Sixty times a year we need the plate that passes the front landing leg's load into a drone's pod. It bridges two upright formers, each 4 mm thick. With x forward from the leg's centre, they stand at x -61 to -57 and x 32 to 36. Each has two slots, 36.2 wide and 9.2 high, centred at y ±57. The leg's four M6 bolts come from below at x ±15, y ±55, through 16 mm spacers that bear on the plate's underside. Their nuts have 7.8 mm barrels and 19 mm flanges and must stay put unheld. In the worst landing one foot alone takes 710 N upward, 332 mm from the centreline.

One foot at 710 N loads the near side with 710 / 2 + 710 x 332 / 114 = 2.4 kN. The leg sits nearer the front former, which takes 63 % of that, about 1.5 kN on one tenon.

A tenon 36 x 9 mm then sees 4.7 MPa in shear, which birch plywood stands. So the plate is 9 mm plywood, laser-cut, with four tenons that reach right through the formers and are bonded there. Between them the body is 89 long and 150 wide.

Bonded nuts sit in 8 mm holes with their flanges on top, so bolt tension presses them into the wood. The far pair pulls 894 N a nut, or 3.8 MPa under the flange. A 64 x 50 window with R15 corners takes out the middle, 26 mm clear of the holes.

Alone, the 9 mm plate would be too weak in bending. The rear former's 0.89 kN acts 44 mm from the rear bolts, and these 39 N m would put 69 MPa on the 42 mm of wood left beside window and hole, where 9 mm birch plywood is good for about 46 along its face grain. So a 6 mm birch plywood doubler, 89 x 150 with the same holes and window, is bonded on top between the formers and under the nuts' flanges: 15 mm in all bring the stress down to 25 MPa, and the leg's M6 x 60 bolts still reach 8 mm into the nuts. The face grain of both pieces runs fore and aft, from former to former.

CAD program (FreeCAD, mm):

```python
"""Front gear plate. The leg's centre lies at x = 280, and the plate's underside at z = 0."""

import FreeCAD as App
import Part
from FreeCAD import Vector

FORMER_T = 4
LEG_FORMER_X = 312
DECK_FORMER_X = 219
BOWS = {"Main leg": (-472, 148), "Front leg": (280, 112)}  # x, and z of the top face
BOW_BOLTS = [(x, y) for x in (-15, 15) for y in (-55, 55)]
NUT_HOLE = 8
GEAR_PLATE_T, GEAR_PLATE_HALF, GEAR_TENON, GEAR_TENON_Y = 9, 75, 36, 57
GEAR_DOUBLER_T = 6


def both_sides(*corners):
    """A polygon through (x, y), from the corners on the aircraft's left."""
    points = [Vector(x, y, 0) for x, y in corners]
    points += [Vector(x, -y, 0) for x, y in corners[::-1]]
    return Part.Face(Part.makePolygon(points + points[:1]))


def leg_bolts(name, d):
    return [(BOWS[name][0] + x, y, d) for x, y in BOW_BOLTS]


back, front, inner = DECK_FORMER_X, LEG_FORMER_X + FORMER_T, GEAR_TENON_Y - GEAR_TENON / 2
outline = both_sides((back + FORMER_T, inner), (back, inner), (back, GEAR_PLATE_HALF), (front, GEAR_PLATE_HALF), (front, inner), (LEG_FORMER_X, inner))
plate = outline.extrude(Vector(0, 0, GEAR_PLATE_T))

# Bonded on top between the formers; the face grain of plate and doubler runs along x
doubler_outline = both_sides((back + FORMER_T, GEAR_PLATE_HALF), (LEG_FORMER_X, GEAR_PLATE_HALF))
doubler = doubler_outline.extrude(Vector(0, 0, GEAR_DOUBLER_T)).translated(Vector(0, 0, GEAR_PLATE_T))

# Bolt holes and window go through both plate and doubler
height = GEAR_PLATE_T + GEAR_DOUBLER_T
holes = [Part.makeCylinder(d / 2, height, Vector(x, y, 0)) for x, y, d in leg_bolts("Front leg", NUT_HOLE)]

w, h, r = 64, 50, 15
window = Part.makeBox(w, h, height, Vector((back + front) / 2 - w / 2, -h / 2, 0))
upright = [e for e in window.Edges if e.BoundBox.ZLength > height / 2]
window = window.makeFillet(r, upright)

result = plate.fuse(doubler).cut(holes + [window]).removeSplitter()
Part.show(result)
```
